This window fills the space between two steel posts, 625 mm apart, at the front of a robot cutting cell, and keeps sparks and glare in while people can look through. It reaches from the ground to 2,955 mm, and lies against the posts on 3 mm foam tape; each post has five M6 threads, 18 mm in from its edge and 650 mm apart, the middle one 1,505 mm above the ground, and the screws have 18 mm washers. It must take a person leaning on it with 500 N and temperature swings of 20 K; the cell is built twelve times a year.

A person may lean here beside a cutting torch, so the pane is tinted polycarbonate, which bends where glass would break. I saw it from 10 mm sheet to 2,950 × 697 mm, which lays 36 mm on each post.

Counting only a band as wide as the gap, 500 N in the middle gives 500 × 625 / 4 / 10,400 = 7.5 MPa, far below what the plastic bears.

Each long edge has five holes, 18 mm in, over the posts' threads. They are 9.5 mm wide for M6 screws, which leaves 1.75 mm all round. Over 20 K the end holes move by 1,300 × (65 − 12)×10⁻⁶ × 20 = 1.4 mm against the steel posts, so the screws stay free and no crack starts there, as long as the pane can grow both ways from its middle. With its foot on the ground it grows upward only, and the top holes move by 2,805 × (65 − 12)×10⁻⁶ × 20 = 3.0 mm, 1.2 mm more than they have room for. So the foot ends 5 mm above the ground, and comes down by 1,500 × (65 − 12)×10⁻⁶ × 20 = 1.6 mm; the edge of the cell's 10 mm floor plate, just behind, covers that slit. The pane is fitted on 5 mm packers, which must come out once the screws are in. The double-sided tape then holds its 25 kg; if the tape creeps, the screws catch the pane 1.75 mm lower, still clear of the ground. The 18 mm washers still cover the holes, and the foam tape gives as the pane grows.

The model, in build123d:

```python
"""Left panel. It lies flat: x runs up from the ground, y across from its middle, and z through its thickness from the middle."""

import math
from collections import namedtuple
from build123d import *

CELL_L, CELL_W, CELL_H = 9000, 2400, 3000
FLOOR_T = 10
POST_W, POST_D, POST_WALL = 200, 40, 3
DOOR_POST_X = (-3575, 3255)
ROOF_Z, PANEL_T, PANELS, PANEL_GAP, PANEL_LAP = 2955, 10, 7, 8, 40
PANE_HOLE = 9.5
PANE_EDGE = 18
PANE_SCREWS = 5
PANE_PITCH = 650
PANE_FOOT = 5  # the foot's height above the ground, so that the pane can grow both ways from its middle
STOCK = 4
MILL_R = 10
WAYS = {"+Z": Plane.XY, "-Z": Plane((0, 0, 0), (1, 0, 0), (0, 0, -1)), "+X": Plane.YZ, "-X": Plane((0, 0, 0), (0, -1, 0), (-1, 0, 0)),
        "-Y": Plane.XZ, "+Y": Plane((0, 0, 0), (-1, 0, 0), (0, 1, 0))}
Drilling = namedtuple("Drilling", "place d depth tap tap_depth")
Slot = namedtuple("Slot", "place d length depth")
Facing = namedtuple("Facing", "place d")
Pad = namedtuple("Pad", "place length width")


def spot(x=0, y=0, z=0, way="+Z"):
    """A place whose z axis points the given way, out of the metal."""
    return Pos(x, y, z) * WAYS[way].location


def heading(place, way=(0, 0, 1)):
    return [round(v, 6) + 0.0 for v in ((place * Pos(*way)).position - place.position).normalized()]


def drilled(places, d, depth):
    return [Drilling(place, d, depth, 0, 0) for place in places]


def revolved(points, place=Location()):
    face = Face(Wire.make_polygon([(r, 0, z) for r, z in points]))
    return Solid.revolve(face, 360, Axis.Z).moved(place)


def drill(holes):
    """Drilled and tapped holes, each with its drill's point."""
    tools = []
    for place, d, depth, tap, tap_depth in holes:
        mouth = [(tap / 2, 1), (tap / 2, -tap_depth), (d / 2, -tap_depth)] if tap else [(d / 2, 1)]
        tools.append(revolved([(0, 1), *mouth, (d / 2, -depth), (0, -depth - 0.3 * d)], place))
    if tools:
        add(tools, mode=Mode.SUBTRACT)


def machine(cuts):
    """Faces, slots and seats; a seat has a lead-in at its mouth."""
    for cut in cuts:
        if isinstance(cut, Pad):
            extrude(oblong(cut.length, cut.width, MILL_R).moved(cut.place), amount=4 * STOCK, dir=heading(cut.place), mode=Mode.SUBTRACT)
            continue
        if isinstance(cut, Slot):
            extrude(slotted(cut.length, cut.d).moved(cut.place), amount=cut.depth, dir=heading(cut.place, (0, 0, -1)), mode=Mode.SUBTRACT)
            continue
        r = cut.d / 2
        if isinstance(cut, Facing):
            points = [(0, 0), (r, 0), (r, 4 * STOCK), (0, 4 * STOCK)]
        else:
            mouth = [(r, -cut.lead), (r + cut.lead, 0), (r + cut.lead, 0.2)] if cut.lead else [(r, 0.2)]
            points = [(0, -cut.depth), (r, -cut.depth), *mouth, (0, 0.2)]
        add(revolved(points, cut.place), mode=Mode.SUBTRACT)


def outline(points, plane=Plane.XY):
    return plane * Face(Wire.make_polygon(points if sum(a[0] * b[1] - b[0] * a[1] for a, b in zip(points, [*points[1:], points[0]])) > 0 else points[::-1]))


def two_circles(r0, r1, centres, place=Location()):
    """Two circles, the first at the origin and the second along x, joined by their tangents."""
    s = (r0 - r1) / centres
    c = math.sqrt(1 - s * s)
    a, b = (r0 * s, r0 * c), (centres + r1 * s, r1 * c)
    edges = [Edge.make_three_point_arc(a, (-r0, 0), (a[0], -a[1])), Edge.make_line((a[0], -a[1]), (b[0], -b[1])),
             Edge.make_three_point_arc((b[0], -b[1]), (centres + r1, 0), b), Edge.make_line(b, a)]
    return Face(Wire(edges)).moved(place)


def oblong(length, width, r):
    face = outline([(x * length / 2, y * width / 2) for x, y in ((-1, -1), (1, -1), (1, 1), (-1, 1))])
    return face.fillet_2d(r, face.vertices())


def slotted(length, width):
    return two_circles(width / 2, width / 2, length - width, Pos((width - length) / 2, 0, 0))


POST = (CELL_H - FLOOR_T, POST_W, POST_D, POST_WALL, POST_WALL + 1)
DOOR_Z = FLOOR_T + POST[0] / 2
BACK_PITCH = (CELL_L - 2 * (POST_W - PANEL_LAP)) / PANELS
BACK_PANEL = (ROOF_Z, BACK_PITCH - PANEL_GAP, PANEL_T)
END_PANEL = (ROOF_Z, CELL_W / 2 - PANEL_GAP, PANEL_T)
LEFT_PANEL, RIGHT_PANEL = [(ROOF_Z, CELL_L / 2 - abs(x) - 1.5 * POST_W + 2 * PANEL_LAP - PANEL_GAP, PANEL_T) for x in DOOR_POST_X]  # behind the folded doors


def row(middle, pitch, y, z, way="+Z"):
    """The screws along one edge of a pane or leaf."""
    return [spot(middle + (k - PANE_SCREWS // 2) * pitch, y, z, way) for k in range(PANE_SCREWS)]


def pane_screws(pane, side):
    return row(DOOR_Z, PANE_PITCH, side * (pane[1] / 2 - PANE_EDGE), PANEL_T / 2)


PANES = {"Back panel": (BACK_PANEL, ()), "Corner panel": (BACK_PANEL, (-1,)), "Entry panel": (BACK_PANEL, (1,)), "Duct panel": (END_PANEL, (1,)), "End panel": (END_PANEL, (-1,)),
         "Left panel": (LEFT_PANEL, (-1, 1)), "Right panel": (RIGHT_PANEL, (-1, 1))}
PANE_HOLES = {name: drilled([place for side in sides for place in pane_screws(pane, side)], PANE_HOLE, PANEL_T + 1) for name, (pane, sides) in PANES.items()}


def glazing(length, width, t, holes=(), cuts=(), foot=0):
    with BuildPart() as pane:
        with Locations((foot, 0, 0)):
            Box(length - foot, width, t, align=(Align.MIN, Align.CENTER, Align.CENTER))
        machine(cuts)
        drill(holes)
    return pane.part


name = "Left panel"
holes = ()
cuts = ()

result = glazing(*PANES[name][0], [*PANE_HOLES[name], *holes], cuts, PANE_FOOT)
```
